Two cabinet doors shut side by side against a strip of the sheet front, and this part stiffens that strip and gives the door latches something to close behind. The strip is 38 mm wide and 1.5 mm thick, between openings 368 mm high, and the doors pass 2 mm from its edges. Measured back from the front's outer face, each latch tongue, 18 mm wide, swings at 18.6 mm and reaches 14 mm in over the strip, 25 mm above mid-height. Stop flanges cross at 18 mm along the top and bottom of the openings, with an inside bend radius of 1.5 mm. A hard pull on a shut door puts 200 N on one tongue. It stands in a workshop; 300 are needed a year.

The tongue needs a flat face just in front of it, and the thin strip needs depth. A channel gives both: its web lies 18 mm behind the front face, 0.6 mm clear of the tongue, and its two legs reach forward to the strip, where they are welded.

It is laser-cut from 1.5 mm DC01 and bent twice. The outside width is 38 mm, flush with the strip, so the doors keep their gap. The depth is 18 - 1.5 = 16.5 mm.

The length is 365 mm, which leaves 1.5 mm at each end. A full 368 mm would ride on the inside bends of the stop flanges.

Taken alone, supported at its ends, the channel sees 200 x 365 / 4 = 18 N m. Its second moment is about 2,570 mm4 and the legs' edges lie 12 mm from the neutral axis, so the stress is about 86 MPa. The welded front takes part of that.

The model, in build123d:

```python
"""Centre post. The back of its web lies on z = 0, 18 mm behind the front's outer face; z points forward to the strip, and y runs up the post from its mid-height."""

from build123d import *

SIDES = (-1, 1)
WALL_T = 1.5
BEND_R = 1.5
MULLION = 38
DOOR_OPENING = 368
DOOR_DEPTH = 18


def outline(points, plane=Plane.XY):
    """A polygon; a point's third number is its corner radius."""
    with BuildSketch(plane) as sketch:
        with BuildLine():
            Polyline(*[p[:2] for p in points], close=True)
        make_face()
        for u, v, r in (p for p in points if len(p) > 2):
            fillet(sketch.vertices().sort_by_distance((u, v, 0))[0], r)
    return sketch.sketch


def span(size, middle=0):
    return (middle - size / 2, middle + size / 2)


def folded(points, t, plane, limits, r=BEND_R):
    """Sheet of thickness t, bent square at these points of its middle line and reaching between the limits across their plane."""
    runs = [(Vector(b) - Vector(a)).normalized() for a, b in zip(points, points[1:])]
    faces = []
    for side in SIDES:
        shifts = [Vector(-run.Y, run.X) * side * t / 2 for run in runs]
        bends = [(*tuple(Vector(p) + a + b)[:2], r + t * (side * a.cross(b).Z < 0)) for p, a, b in zip(points[1:], shifts, shifts[1:])]
        faces += [tuple(Vector(points[0]) + shifts[0])[:2], *bends, tuple(Vector(points[-1]) + shifts[-1])[:2]][::side]
    with BuildPart() as sheet:
        extrude(outline(faces, plane.offset(limits[0])), amount=limits[1] - limits[0], dir=plane.z_dir)
    return sheet.part


width = MULLION
height = DOOR_DEPTH - WALL_T
t = WALL_T
plane = Plane.XZ
limits = span(DOOR_OPENING - 2 * BEND_R)
r = BEND_R

x = (width - t) / 2

result = folded([(-x, height), (-x, t / 2), (x, t / 2), (x, height)], t, plane, limits, r)
```
